This cover closes the rear end of a 50 mm bore air cylinder and ties it to a vehicle bracket. Positions run from the barrel's end face.

1. Barrel: 58 mm outside. Inside its end is a 53.4 mm O-ring seat, 4.5 mm deep, whose first 1.8 mm is a lead-in cone, 54.7 mm at the mouth; then M53 x 1.5 to 11.5 mm. On the side that the ports face, the thread's groove lies a whole number of pitches and a half from the end face. The O-ring is 50.5 x 1.5.
2. The piston's bumper, a ring of 36 mm bore and 46 mm outside, lands on the cover 11 mm inside the barrel.
3. A rod end with a 3/8-24 shank has its centre on the axis, 50 mm outside the barrel. Its lock nut bears 24 mm from that centre. The shank reaches 25.3 mm past the nut, and may be set out 15 mm.
4. An R 1/4 pipe enters from the side, 12 mm outside the barrel. Its port's mouth is 27.5 mm from the axis, and the pipe screws 8.5 mm in. The port must line up with another port within 15°.
5. Air at 10 bar; 1,963 N at the rod end.
6. Damp and road salt.
7. 5,000 a year.

Nearly every face is round, so the cover is turned from 6061-T6 bar, then milled, drilled and anodised. The body is 26 mm long, which puts its outer face under the lock nut, and the spigot is 11 mm, which puts its end where the bumper lands.

Two flats, 55 mm apart and 24 mm long, take the spanner. The thread is cut after the port and timed to it: on the port's side, its groove lies a whole number of pitches from the shoulder. Its crest then meets the barrel's groove there, so the port points the right way when the cover is tight. The O-ring's groove, 51 mm at its root, is also the thread's relief.

The rod end's hole is threaded 27 mm deep. With the shank set out 15 mm, about 9 mm of full thread carries 1,963 N over some 134 mm², or 15 MPa. The drill's point stops 4.4 mm short of the pressure face, so the hole needs no seal. A 4 mm airway, 15.5 mm off the axis, joins the port to the cylinder just inside the bumper's 36 mm bore.

CAD program (FreeCAD, mm):

```python
"""Rear cover. z runs inward from its outer face; the barrel's end face is at z = 26."""

import FreeCAD as App
import Part
from FreeCAD import Vector


class Thread:
    def __init__(self, d, pitch, core):
        self.d, self.pitch, self.core = d, pitch, core


COVER_THREAD = Thread(53, 1.5, 51.5)  # M53 x 1.5, screwed home on the flats to 80 N m, with threadlocker
EYE_THREAD = Thread(9.525, 1.058, 8.5)  # 3/8-24 UNF; the rod end can be set out 15 and locked by its nut
PIPE_4 = Thread(13.157, 1.337, 11.6)
PORT_TAP = 12.4
PORT_DEPTH = 14.5
GASKET_LAND = 1.8
GASKET_GROOVE = 2.5
GASKET_PLAY = 0.1
GASKET_TO = GASKET_LAND + GASKET_GROOVE
BARREL_D = 58
REAR_LEN = 26
EDGE = 0.6
SEAM = 0.2
SPIGOT, GASKET_GROOVE_D, GASKET_SEAT_D = 11, 51, 53.4
FLATS, FLAT_LEN = 55, 24
PORT_AT, PORT_SPOT_D = 14, 16
AIRWAY_D, AIRWAY_X = 4, 15.5  # from the port into the barrel
EYE_TAP, EYE_DEPTH = 27, 30
PORT_X = FLATS / 2


def half_section(points):
    """Half of a round piece's section, from (diameter, z) corners."""
    corners = [Vector(d / 2, 0, z) for d, z in points]
    return Part.Face(Part.makePolygon(corners + corners[:1]))


def turned(points):
    return half_section(points).revolve(Vector(0, 0, 0), Vector(0, 0, 1), 360)


def hole(body, at, along, wall):
    """Cuts a round hole from a point along a direction; wall lists its (diameter, depth) corners."""
    closed = [(0, wall[0][1]), *wall] + ([(0, wall[-1][1])] if wall[-1][0] else [])
    tool = turned(closed)
    tool.Placement = App.Placement(Vector(*at), App.Rotation(Vector(0, 0, 1), Vector(*along)))
    return body.cut(tool)


def drilled(d, depth, point=True):
    return [(d, 0), (d, depth)] + [(0, depth + 0.3 * d)] * point


def tapped(thread, tap, depth, point=True, start=0, lead=0.4):
    return [(thread.d + 2 * lead, start), (thread.d, start + lead), (thread.d, tap), (thread.core, tap), *drilled(thread.core, depth, point)[1:]]


def block(xs, ys, zs):
    return Part.makeBox(*(abs(b - a) for a, b in (xs, ys, zs)), Vector(min(xs), min(ys), min(zs)))


def across(width):
    return -width / 2, width / 2


def gasket_neck(seat_d, root, thread):
    """From a shoulder: the land, and the O-ring's groove, which is also the thread's relief."""
    land = seat_d - GASKET_PLAY
    return [(land, 0), (land, GASKET_LAND), (root, GASKET_LAND), (root, GASKET_TO), (thread.d, GASKET_TO)]


def cover_outside(length):
    """From the outer face to the end of the spigot."""
    neck = [(d, length + z) for d, z in gasket_neck(GASKET_SEAT_D, GASKET_GROOVE_D, COVER_THREAD)]
    return [(BARREL_D - 2 * EDGE, 0), (BARREL_D, EDGE), (BARREL_D, length - SEAM), (BARREL_D - 2 * SEAM, length), *neck,
            (COVER_THREAD.d, length + SPIGOT - 1), (COVER_THREAD.d - 2, length + SPIGOT)]


def flats_and_port(body, length):
    for side in (-1, 1):
        body = body.cut(block(across(BARREL_D), (side * FLATS / 2, side * BARREL_D), (0, FLAT_LEN)))
    body = hole(body, (PORT_X, 0, PORT_AT), (-1, 0, 0), [(PORT_SPOT_D, -2), (PORT_SPOT_D, 0), *tapped(PIPE_4, PORT_TAP, PORT_DEPTH, point=False)])
    return hole(body, (AIRWAY_X, 0, length + SPIGOT), (0, 0, -1), drilled(AIRWAY_D, length + SPIGOT - PORT_AT - 3))


cover = turned([(0, 0), *cover_outside(REAR_LEN), (0, REAR_LEN + SPIGOT)])
cover = flats_and_port(cover, REAR_LEN)
cover = hole(cover, (0, 0, 0), (0, 0, 1), tapped(EYE_THREAD, EYE_TAP, EYE_DEPTH))

result = cover.removeSplitter()
Part.show(result)
```
